Ultrapure water is heated to 60 °C in an upright, vented tank. Design its wall; the flat bottom and the 20 mm lid exist as separate plates and are welded on.

- At least 35 L must stand below the overflow.
- An electric heater hangs from the lid, off centre. Its rods reach 735 below the lid's underside and up to 129 from the tank's axis, and must not touch wall or bottom.
- An overflow pipe, 40 outside, enters at 705 above the wall's foot, pointing to the front.
- A drain tube, 12.7 outside, enters 7 above the foot, from the right, 70 behind the axis.
- The water must pick up no ions, and none may stand in crevices.
- One tank per machine, 20 machines a year.

The heater sets both main sizes. Rods that reach 129 from the axis need a bore of 280 to keep 11 clear of the wall. Rods 735 long need 760 of height to keep 25 off the bottom.

Up to the overflow's lower edge at 685 the shell holds 0.0616 m² x 0.685 m = 42 L, well above the 35 L asked.

I cut 2 mm 316L sheet by laser, roll it and close it with one straight weld. The vented tank sees only its own water, about 7 kPa at the foot, so the stress is below 1 MPa. The 2 mm wall is there for clean welding to the much thicker lid.

The overflow and drain holes are bored after rolling, since holes cut in the flat would turn oval. The drain sits almost on the bottom, so little water stays. As drawn, though, it sits too low: under the hole only 7 - 6.35 = 0.65 of wall is left. The bottom's weld would melt that strip, and no torch reaches under the tube, so a crevice would stay there and hold water. Welding the tube in first doesn't help, since the bottom's weld must then pass under it. So I can't meet both the brief's 7 and its ban on crevices, and the lead engineer must choose before the shell is made. I advise 17 above the foot for hole and tube. That would leave 10.65 of wall for the two welds, and about 0.7 L in the tank after draining. Until then the program keeps the brief's 7. The welded tank is electropolished.

CAD program (CadQuery, mm):

```python
"""Tank shell."""

import cadquery as cq

BED_Z = 235
TUB_T = 2
OVERFLOW_D = 40
OVERFLOW_Z = 945
TANK_D = 280
TANK_H = 760
TANK_FOOT_T = 5
DRAIN_STUB_D, TANK_DRAIN_AT = 12.7, (116, 70, TANK_FOOT_T + 7)


def rolled_shell(bore, wall, height):
    shell = cq.Workplane("XY").circle(bore / 2 + wall).circle(bore / 2).extrude(height)
    seam = cq.Workplane("XY").box(0.4, bore, height, centered=(True, False, False))
    return shell.cut(seam)  # the welded seam


overflow = (
    cq.Workplane("XZ")
    .center(0, OVERFLOW_Z - BED_Z - TANK_FOOT_T)
    .circle(OVERFLOW_D / 2)
    .extrude(TANK_D)
)
drain = (
    cq.Workplane("YZ")
    .center(TANK_DRAIN_AT[1], TANK_DRAIN_AT[2] - TANK_FOOT_T)
    .circle(DRAIN_STUB_D / 2)
    .extrude(TANK_D)
)

result = rolled_shell(TANK_D, TUB_T, TANK_H).cut(overflow).cut(drain)
```
